One ear of a robot camera's head carries a short upright aerial fin, for looks only. The ear also locks the helmet onto the head.

- Datum: the head's centre. The ear goes in along x; z is up; sizes in mm.
- The helmet has a flat seat at x = 40.4, about 19 wide. Above the axis its edge is round and must be hidden. Helmet and head have openings 3.4 wide: a middle one that is 8.2 high in the helmet and narrows to 7.1 high in the head's inner wall, and one from 6.15 to 8.95 above and below the axis.
- The head's wall is part of a ball: inside, it ends at x = 37 on the axis and at x = 36.8 at the upper and lower edges of the middle opening, with free space behind it down to x = 34.
- A black disc, 16.4 across, will be glued into the outer face and may cover access to the fastening.
- It must snap in without tools, and come out again for repair.
- It takes half of a 1 N m twist between helmet and head about x.
- Nothing may stand out beyond x = 50.
- 50,000 a year.

Snapping and a fine finish both suit ABS, injection moulded in white. The ear is a cup, 21 mm across, which covers the flat's round upper edge. Its outer recess takes the black disc.

Holding and locating are kept apart. Two sprung arms, 1.2 mm thick and 5.9 mm long, end in barbs that measure 7.9 mm over both and catch behind the 7.1 mm opening. Each bends in by 0.4 mm, a strain of 1.5 x 1.2 x 0.4 / 5.9² = 2.1 percent, which ABS stands for the few times that it's fitted.

Two stiff keys, 3.1 x 2.5 mm, pass through helmet and head and take the twist. At 7.5 mm from the axis, 0.5 N m is 33 N on each, or about 4 MPa in shear.

Windows in the cup's floor above the barbs let the mould form them without slides. With the disc peeled off, they let tweezers in.

The fin is 2.7 mm thick and rises to z = 21.3, with its tip corners rounded by 0.9 mm. Its inner face lies on the mould's parting plane.

The part in CadQuery (millimetres):

```python
"""Fin ear."""

import cadquery as cq

WALL = 1.8
GLUE = 0.1
EAR_D, EAR_BACK, EAR_FACE, EAR_PARTING = 21, 40.4, 45.8, 43.1
EAR_FLOOR = (42.6, 44.2)
INSERT_D = 16.4
FIN = [(-1.6, 9), (4.6, 8.5), (1, 21.3), (-1.6, 21.3)]  # y, z
FIN_THICK = 2.7
SNAP_WIDE, SNAP_IN, SNAP_OUT, SNAP_BARB, SNAP_CATCH, SNAP_TIP = 3.1, 2.2, 3.4, 0.55, 36.7, 35
EAR_KEY, EAR_KEY_TIP = (6.3, 8.8), 36.4  # z from the axis, both up and down, and x of the tips; the keys pin the helmet to the head


def block(x0, x1, y0, y1, z0, z1):
    return (
        cq.Workplane("XY")
        .box(abs(x1 - x0), abs(y1 - y0), abs(z1 - z0), centered=False)
        .translate((min(x0, x1), min(y0, y1), min(z0, z1)))
    )


def turned(profile):
    """A profile of (radius, height), turned about an axis."""
    return cq.Workplane("XY").polyline([(h, r) for r, h in profile]).close().revolve(360, (0, 0, 0), (1, 0, 0))


fin = True

r, cup = EAR_D / 2, INSERT_D / 2 + GLUE
ear = turned([
    (r - WALL, EAR_BACK),
    (r, EAR_BACK),
    (r, EAR_FACE - 0.8),
    (r - 0.7, EAR_FACE),
    (cup, EAR_FACE),
    (cup, EAR_FLOOR[1]),
    (0, EAR_FLOOR[1]),
    (0, EAR_FLOOR[0]),
    (r - WALL, EAR_FLOOR[0]),
])
for side in (-1, 1):
    sections = [(EAR_FLOOR[0], 0.1, SNAP_IN - 0.15, SNAP_OUT - 0.1), (SNAP_CATCH, 0, SNAP_IN, SNAP_OUT)]
    barb = [
        (SNAP_CATCH, 0, SNAP_IN, SNAP_OUT + SNAP_BARB),
        (SNAP_CATCH - 0.4, 0, SNAP_IN, SNAP_OUT + SNAP_BARB),
        (SNAP_TIP, -0.3, SNAP_IN + 0.05, SNAP_OUT - 0.3),
    ]
    key = [
        (EAR_FLOOR[0], 0.08, EAR_KEY[0] - 0.08, EAR_KEY[1] + 0.08),
        (EAR_KEY_TIP + 0.4, 0, *EAR_KEY),
        (EAR_KEY_TIP, -0.3, EAR_KEY[0] + 0.3, EAR_KEY[1] - 0.3),
    ]
    for rows in (sections, barb, key):
        wires = [
            cq.Wire.makePolygon(
                [(x, k * (SNAP_WIDE / 2 + more), side * z) for k, z in ((-1, z0), (1, z0), (1, z1), (-1, z1))],
                close=True,
            )
            for x, more, z0, z1 in rows
        ]
        ear = ear.union(cq.Workplane(obj=cq.Solid.makeLoft(wires, True)))
    ear = ear.cut(
        block(
            EAR_FLOOR[0] - 0.1, 50,
            -SNAP_WIDE / 2 - 0.3, SNAP_WIDE / 2 + 0.3,
            side * (SNAP_OUT - 0.1), side * (SNAP_OUT + 1.4),
        )
    )
if fin:
    ear = ear.union(
        cq.Workplane("YZ")
        .workplane(offset=EAR_PARTING)
        .polyline(FIN)
        .close()
        .extrude(FIN_THICK)
        .edges("|X")
        .edges(">Z")
        .fillet(0.9)
    )

result = ear
```
